We need the front closure of a small air cylinder, 6,000 a year. It guides the rod, stops it from turning and ends its outward stroke. Datums are the rod axis and the outer face; depths run inward in mm.

- Rod: steel, 8 round with two flats 6 apart; slides 10, greased. Roll at most 1.5 degrees each way under 0.4 N m.
- Housing: recess 22 square with corners of radius 2.8, 5 deep, narrowing to 21.7, floor radius 0.5; behind it an 18 bore, full size from 6.4.
- Four M2.5 x 8 screws on 16 x 16, heads 4.5 x 2.5, must not stand out.
- Spring: 13.5 outside, 11.7 inside, seated at depth 5, pressing with 19 N.
- Piston: a ring 14.6 to 17.6 across stops at depth 8.5 with up to 450 N; inside it, there is room to depth 14.5.
- Air ahead of the piston must escape.
- 5 to 60 °C.

A greased steel rod slides well in acetal, and moulding forms the pockets, screw recesses and sleeve in one straight pull. The guide is the exception: a broach sizes it to 0.08 mm of play, which lets the rod roll 0.9 degrees each way.

The plate is only 5 mm thick, so a 5 mm sleeve doubles the guide to 10 mm and also centres the spring at 10.8 mm. A 17.9 mm spigot, 3.5 mm long, centres the cover in the bore, and its end stops the piston. About 62 mm² touch there, so 450 N gives 7 MPa.

The screw heads sit 2.6 mm deep, 0.1 mm below the face. Four pockets, 3 mm deep, leave walls of about 2 mm round the rod hole and the screw recesses, so the plate has no thick lumps. A 2 mm wide slot through the spigot runs on behind the plate to its lower edge and lets the air out.

The part in CadQuery (millimetres):

```python
"""Cover; z runs inward from the outer face, and y points down as fitted."""

from math import isclose, radians, tan
import cadquery as cq

RECESS_ROOT = 0.5  # radius at the recess's floor, cleared by a chamfer on the cover
COVER, COVER_R, COVER_T, COVER_EDGE = 21.4, 2.6, 5, 0.1
FULL_EDGE = 0.083  # mean chamfer on the raised face's +x and -y sides, which are slightly fuller
MOULD_DRAFT, RIM_DRAFT, MOULD_ROOT = 1, 0.6, 0.3
SCREW_GRID, SCREW_HOLE = 16, 2.9
NOTCH_D, NOTCH_DEPTH, NOTCH_FROM = 5.5, 2.6, 6.1  # screw recesses, open to the corners
POCKET_REACH, POCKET_DEPTH, POCKET_R, SIDE_POCKET_H, COVER_WALL = 8.8, 3, 0.4, 7.8, 2
SPIGOT_L, SPIGOT_PLAY = 3.5, 0.1  # the spigot centres the cover in the running bore
VENT_W, VENT_DEPTH = 2, 0.4  # the spring chamber breathes behind the plate, not through the rod's guide
SLEEVE_D, SLEEVE_L = 10.8, 5  # guides the rod and centres the spring
LEAD_IN = 0.3  # chamfer on the guide's mouth, the spigot and the sleeve
ROD_D = 8
ROD_FLATS = 6
GUIDE_PLAY = 0.08  # all along the cover's sized hole: the rod rolls 0.9 degrees each way
BORE = 18
WELL_D = 14.6
SPIGOT_END_Y = COVER_T + SPIGOT_L
GUIDE_L = COVER_T + SLEEVE_L
SCREW_SPOTS = [(u * SCREW_GRID / 2, v * SCREW_GRID / 2) for u, v in ((-1, 1), (1, 1), (1, -1), (-1, -1))]


def slope(angle):
    return tan(radians(angle))


def facing_out(z):
    """A workplane at that height, looking towards the outer face."""
    return cq.Workplane(cq.Plane((0, 0, z), (1, 0, 0), (0, 0, -1)))


def drafted(sketch, z, depth):
    """The sketch lofted outward from that height, narrowing by the rim's draft."""
    place = facing_out(z).plane.location
    foot = sketch.faces().val().outerWire()
    crest = foot.offset2D(-depth * slope(RIM_DRAFT), "intersection")[0]
    loft = cq.Solid.makeLoft([foot.moved(place), crest.moved(place * cq.Location((0, 0, depth)))])
    return cq.Workplane(obj=loft)


def half_section(*points):
    """A section of (radius, z) points, revolved about z."""
    return cq.Workplane("XZ").polyline(points).close().revolve(360, (0, 0, 0), (0, 1, 0))


def double_flat(grow, depth, taper=0):
    """The rod's section, larger all round by grow, run outward from the sleeve's end."""
    flats = facing_out(GUIDE_L).rect(2 * ROD_D, ROD_FLATS + 2 * grow).extrude(depth, taper=taper)
    return facing_out(GUIDE_L).circle(ROD_D / 2 + grow).extrude(depth, taper=taper).intersect(flats)


def cover_pockets():
    """Four pockets that leave one wall round the rod hole and the screw recesses."""
    inner = ROD_FLATS / 2 + COVER_WALL
    middle = (POCKET_REACH + inner) / 2
    mouths = (
        cq.Sketch()
        .rect(2 * POCKET_REACH, SIDE_POCKET_H)
        .circle(ROD_D / 2 + COVER_WALL, mode="s")
        .push([(0, -middle), (0, middle)])
        .rect(SCREW_GRID, POCKET_REACH - inner)
        .reset()
        .push(SCREW_SPOTS)
        .circle(NOTCH_D / 2 + COVER_WALL, mode="s")
        .reset()
        .clean()
        .vertices()
        .fillet(POCKET_R)
        .reset()
    )
    return (
        cq.Workplane("XY")
        .placeSketch(mouths)
        .extrude(POCKET_DEPTH, taper=MOULD_DRAFT)
        .faces(">Z")
        .edges()
        .fillet(MOULD_ROOT)
    )


def full_edge():
    """The fuller rim along the raised face's +x side."""
    def rim(z):
        return COVER / 2 - (COVER_T - z) * slope(RIM_DRAFT)

    depth = 3 * COVER_EDGE
    back = rim(0) - depth
    return (
        cq.Workplane("XZ")
        .polyline([(back, 0), (rim(0) - FULL_EDGE, 0), (rim(FULL_EDGE), FULL_EDGE), (rim(depth), depth), (back, depth)])
        .close()
        .extrude(NOTCH_FROM - MOULD_ROOT, both=True)
    )


def guide_mouth():
    """The room of the lead-in at the sleeve's end"""
    return double_flat(GUIDE_PLAY / 2 + LEAD_IN, 2 * LEAD_IN, taper=45)


def cover_blank():
    """The cover without the rod's guide; z = 0 is the outer face."""
    lean = (COVER_T - NOTCH_DEPTH) * slope(RIM_DRAFT)

    # Plate under the screw heads
    outline = cq.Sketch().rect(COVER, COVER).vertices().fillet(COVER_R).reset()
    plate = drafted(outline, COVER_T, COVER_T - NOTCH_DEPTH).faces(">Z").edges().chamfer(RECESS_ROOT)

    # Raised face between the screw recesses
    face = (
        cq.Sketch()
        .rect(COVER - 2 * lean, COVER - 2 * lean)
        .push(SCREW_SPOTS)
        .circle(NOTCH_D / 2, mode="s")
        .reset()
        .rarray(2 * NOTCH_FROM + NOTCH_D, 2 * NOTCH_FROM + NOTCH_D, 2, 2)
        .rect(NOTCH_D, NOTCH_D, mode="s")
        .reset()
        .clean()
        .vertices()
        .fillet(MOULD_ROOT)
        .reset()
    )
    raised = drafted(face, NOTCH_DEPTH, NOTCH_DEPTH)
    cover = plate.union(raised).cut(cover_pockets()).faces("<Z").edges().chamfer(COVER_EDGE)
    side = full_edge()
    cover = cover.union(side).union(side.rotate((0, 0, 0), (0, 0, 1), -90))

    # Guide sleeve and spigot ring, with the spring's seat between them
    sleeve, spigot, well = SLEEVE_D / 2, (BORE - SPIGOT_PLAY) / 2, WELL_D / 2
    tip = sleeve - SLEEVE_L * slope(MOULD_DRAFT)
    ring = half_section(
        (well, COVER_T),
        (spigot, COVER_T),
        (spigot, SPIGOT_END_Y - LEAD_IN),
        (spigot - LEAD_IN, SPIGOT_END_Y),
        (well + SPIGOT_L * slope(MOULD_DRAFT), SPIGOT_END_Y),
    )
    guide = half_section(
        (0, COVER_T),
        (sleeve, COVER_T),
        (tip + LEAD_IN * slope(MOULD_DRAFT), GUIDE_L - LEAD_IN),
        (tip - LEAD_IN, GUIDE_L),
        (0, GUIDE_L),
    )
    cover = (
        cover.union(ring)
        .union(guide)
        .edges()
        .filter(lambda e: e.IsClosed() and isclose(e.Center().z, COVER_T, abs_tol=1e-4))
        .fillet(MOULD_ROOT)
    )

    # Vent through the spigot to the plate's lower edge
    floor, half = COVER_T - VENT_DEPTH, VENT_W / 2
    half_floor = half - (SPIGOT_L + VENT_DEPTH) * slope(MOULD_DRAFT)
    vent = (
        cq.Workplane("XZ", origin=(0, well - MOULD_ROOT, 0))
        .polyline([(-half_floor, floor), (half_floor, floor), (half, SPIGOT_END_Y), (-half, SPIGOT_END_Y)])
        .close()
        .extrude(-COVER / 2)
    )
    screws = cq.Workplane("XY").pushPoints(SCREW_SPOTS).circle(SCREW_HOLE / 2).extrude(COVER_T)
    return cover.cut(vent).cut(screws)


result = cover_blank().cut(double_flat(GUIDE_PLAY / 2, GUIDE_L)).cut(guide_mouth())
```
